An incubator's glass inner door closes on this seal, which also fills the gap between the warm chamber and the cold front frame. Depths are from the frame's front face.

- **Chamber mouth:** 490 × 665 mm inside, 20 mm corners, 1 mm wall, standing 3 mm proud of the frame.
- **Frame:** 1.5 mm steel. Its opening leaves a 3 mm gap all round the chamber.
- **Behind:** a heater on the chamber begins 8 mm back.
- **Glass:** 506 × 681 mm, stops 6 mm in front. The seal may push it with 50 N in all, so that one hand can work the latch.
- **Clear way:** a pan and shelves slide out through the mouth, so nothing may stand inside it.
- **Care:** pulled out and refitted by hand, autoclaved at 121 °C, wiped with 70% ethanol. Works at 10 to 50 °C, wet.
- **Quantity:** 3,000 a year.

Fifty newtons round 2.3 m of mouth is only about 0.02 N/mm. A solid bead 3 mm wide, squeezed by a quarter, would push with 2 MPa × 0.25 × 3 mm = 1.5 N/mm, far too much. So the glass folds a thin lip instead.

The lip stands 8 mm high when free and the glass stops at 6 mm. It tapers from about 1.1 mm at the root to 0.8 mm and leans outward, away from the mouth. Its free tip is 3 mm inside the glass's edge. I estimate 45 N in all, to be tested.

The foot is 3.2 mm wide in the 3 mm gap. That alone is too little to seal there all round: the M4 screws that hold the chamber to the frame sit in 4.5 mm holes, so the chamber can shift 0.25 mm and open one side to 3.25 mm, 0.05 mm more than the foot fills. So a pointed rib, 0.6 mm high and 1 mm wide at its root, runs all round the foot's chamber side, opposite the frame's edge; with it the foot fills a gap of up to 3.8 mm. A barb catches 0.8 mm behind the frame's edge; pulling it out by hand is to be tested. The foot ends 6 mm back, 2 mm short of the heater. The whole section lies outside the chamber's inner surface.

Silicone withstands the autoclave. Moulded as one ring, the gasket has no joints to leak.

CAD program (build123d, mm):

```python
"""Inner gasket."""

from build123d import *

T = 1
T2 = 1.5
D = 560
CH_W = 490
CH_H = 665
CH_R = 20
CH_X = CH_W / 2
RIM_GAP = 3
GLASS_Y = 566
LIP_SQUEEZE = 2

lip, inner, outer = GLASS_Y - D + LIP_SQUEEZE, T - 0.1, T + RIM_GAP + 0.1
foot = [(inner, -6), (outer - 1.2, -6), (outer + 0.7, -T2 - 0.4), (outer + 0.7, -T2), (outer, -T2), (outer, 0)]
rib = [(inner, -0.25), (inner - 0.6, -T2 / 2), (inner, -1.25)]  # drawn free; the chamber's wall flattens it opposite the frame's edge
with BuildPart() as gasket:
    with BuildSketch(mode=Mode.PRIVATE) as path:
        RectangleRounded(CH_W, CH_H, CH_R)
    with BuildSketch(Plane.XZ.shift_origin((CH_X, 0, 0))):
        Polygon(*foot, (7, 0), (7, 2), (2.4, 4.5), (4.9, lip - 0.4), (4.2, lip), (inner, 4.5), *rib, align=None)
    sweep(path=path.sketch.wire())

result = gasket.part
```
